Five rangefinders look forward from the front wall of a pavement robot. One cover has to hold them and close the wall's opening. The datum is the wall's middle, 288 mm above the ground.

- The wall is 3 mm thick and leans 2.7°. It is flat to about 101 mm either side, then curves with a 92 mm radius.
- Its opening is 298 × 23 mm, centred.
- Sensors sit at 0 and ±69 mm, and at about ±121 mm turned outward by 13.5°.
- Each sensor's body is 30 × 15 and stands 5 mm ahead of its board. Two 2.2 mm thread-forming screws, 37 mm apart, come from behind.
- M3 threads in the wall: ±35 mm, 17.5 up; ±95 mm, 17.5 down.
- Side films begin about 170 mm out, and the wall turns under 31 mm below the datum.
- Sensor faces stay behind the outside.
- Rain. 250 a year.

The outer sensors point 13.5° aside, so their seats would be undercuts in a mould with one straight pull. At 250 a year, PA12 printed in powder avoids slides and tool alike. It is painted afterwards.

The cover is a 2.5 mm skin that follows the wall and its corners, 330 wide and 54 high, enough to overlap the opening and reach the four screws. Five blocks of 45 × 20 mm on its back pass through the 23 mm opening with 1.5 mm above and below. Their seats lie 7 mm behind the wall's face, which puts the sensors' faces 2 mm behind it, safe from a scrape.

Each window is 31 × 15.6 mm and flares by 35° from just ahead of the sensor, to keep its edge out of view. Blind 1.7 mm pilot holes take the screws, so no water gets through them. The window leaves 0.5 mm at each side of the sensor and 0.3 mm above and below, which would let rain in, so each sensor is sealed in with silicone. The cover itself is bedded on butyl tape all round the opening.

The part in CadQuery (millimetres):

```python
"""Sensor band.

The origin is on the ground under the middle of the robot's cabin; the front is -Y, the robot's left +X, and z points up. The datum on the front wall is at (0, -238.1, 288).
"""

import math
import cadquery as cq

CABIN_W = 364
CABIN_L = 454
CABIN_R = 92
CABIN_Z = (200, 524)
LEAN = 2.7
BAND_T = 2.5
LOW_BAND = (330, 54)
LOW_BAND_Z = 288
BAND_DIMPLE = 3.5
RANGER_X = 69
RANGER_TURN = 13.5
CLEAR = {3: 3.4, 4: 4.5, 5: 5.5, 6: 6.6}  # ISO 273 clearance holes
PILOT = {2.2: 1.7, 2.9: 2.3, 3.5: 2.8}  # for thread-forming screws
SLOPE = math.tan(math.radians(LEAN))


def on_wall(turn, z, along=None, lift=0):
    """A place on the cabin's outside with z along its normal. turn: 0 front, 90 left, 180 rear, 270 right; along: x or y on a flat wall."""
    hx, hy = round(math.sin(math.radians(turn)), 9), round(-math.cos(math.radians(turn)), 9)
    normal = cq.Vector(hx, hy, SLOPE * (abs(hx) + abs(hy))).normalized()
    axis_z = z - CABIN_R * normal.z
    grow = (CABIN_Z[1] - axis_z) * SLOPE - CABIN_R / math.cos(math.radians(LEAN))
    x = math.copysign(CABIN_W / 2 + grow, hx) if hx else along or 0
    y = math.copysign(CABIN_L / 2 + grow, hy) if hy else along or 0
    origin = cq.Vector(x, y, axis_z) + normal * (CABIN_R + lift)
    return cq.Location(cq.Plane(origin, (-hy, hx, 0), normal))


FRONT_RANGERS = [on_wall(-RANGER_TURN, LOW_BAND_Z, lift=-7), *(on_wall(0, LOW_BAND_Z, x, -7) for x in (-RANGER_X, 0, RANGER_X)), on_wall(RANGER_TURN, LOW_BAND_Z, lift=-7)]
RANGER_HOLES = [(-18.5, 0), (18.5, 0)]
LOW_BAND_SCREWS = [on_wall(0, LOW_BAND_Z + dz, side * x) for x, dz in ((35, 17.5), (95, -17.5)) for side in (-1, 1)]
LOW_BAND_DIMPLES = [place for side in (-1, 1) for place in (on_wall(0, LOW_BAND_Z, side * RANGER_X / 2), on_wall(side * 31, LOW_BAND_Z + 10))]


def placed(body, places):
    """Copies of a body, one at each place."""
    solids = body.solids().vals()
    return cq.Workplane(obj=cq.Compound.makeCompound([solid.moved(place) for place in places for solid in solids]))


def peg(d, z0, z1):
    """A cylinder of diameter d from z0 to z1."""
    return cq.Workplane("XY", origin=(0, 0, z0)).circle(d / 2).extrude(z1 - z0)


def pad(w, h, r, z0, z1):
    """A block w x h with corners of radius r from z0 to z1."""
    return (
        cq.Workplane("XY", origin=(0, 0, z0))
        .box(w, h, z1 - z0, centered=(True, True, False))
        .edges("|Z")
        .fillet(r)
    )


def hull(inset=0):
    """The cabin's leaning walls with their round corners, running on above and below it."""
    z0 = CABIN_Z[0] - 20
    grow = 2 * ((CABIN_Z[1] - z0) * SLOPE - inset / math.cos(math.radians(LEAN)))
    return (
        cq.Workplane("XY", origin=(0, 0, z0))
        .rect(CABIN_W + grow, CABIN_L + grow)
        .extrude(CABIN_Z[1] + 20 - z0, taper=LEAN)
        .edges("not #Z")
        .fillet(CABIN_R - inset)
    )


def ranger_opening():
    """The pocket for a ranger, its flared window and its screw holes."""
    grow = 5.5 * math.tan(math.radians(35))
    mouth = cq.Sketch().rect(31 + 2 * grow, 15.6 + 2 * grow).vertices().fillet(3 + grow)
    flare = (
        cq.Workplane(cq.Plane((0, 0, 12), (1, 0, 0), (0, 0, -1)))
        .placeSketch(mouth)
        .extrude(5.5, taper=35)
    )
    screws = cq.Workplane("XY").pushPoints(RANGER_HOLES).circle(PILOT[2.2] / 2).extrude(5.5)
    return pad(31, 15.6, 3, 0, 6.5).union(flare).union(screws)


w, h = LOW_BAND[0] / 2, LOW_BAND[1] / 2
outline = (
    cq.Sketch()
    .polygon([
        (8 - w, LOW_BAND_Z - h),
        (w - 8, LOW_BAND_Z - h),
        (w, LOW_BAND_Z + h),
        (-w, LOW_BAND_Z + h),
        (8 - w, LOW_BAND_Z - h),
    ])
    .vertices("<Y")
    .fillet(26)
    .reset()
    .vertices(">Y")
    .fillet(8)
    .reset()
)
coating = (
    cq.Workplane("XZ", origin=(0, -150, 0))
    .placeSketch(outline)
    .extrude(120)
    .intersect(hull(-BAND_T))
    .cut(hull())
)
seats = placed(pad(45, 20, 3, 0, 8.5), FRONT_RANGERS).intersect(hull(-BAND_T + 0.5))

band = (
    coating
    .union(seats)
    .cut(placed(ranger_opening(), FRONT_RANGERS))
    .cut(placed(peg(CLEAR[3], -1, 5), LOW_BAND_SCREWS))
    .cut(placed(peg(BAND_DIMPLE, BAND_T - 1.2, 5), LOW_BAND_DIMPLES))
)

result = band
```
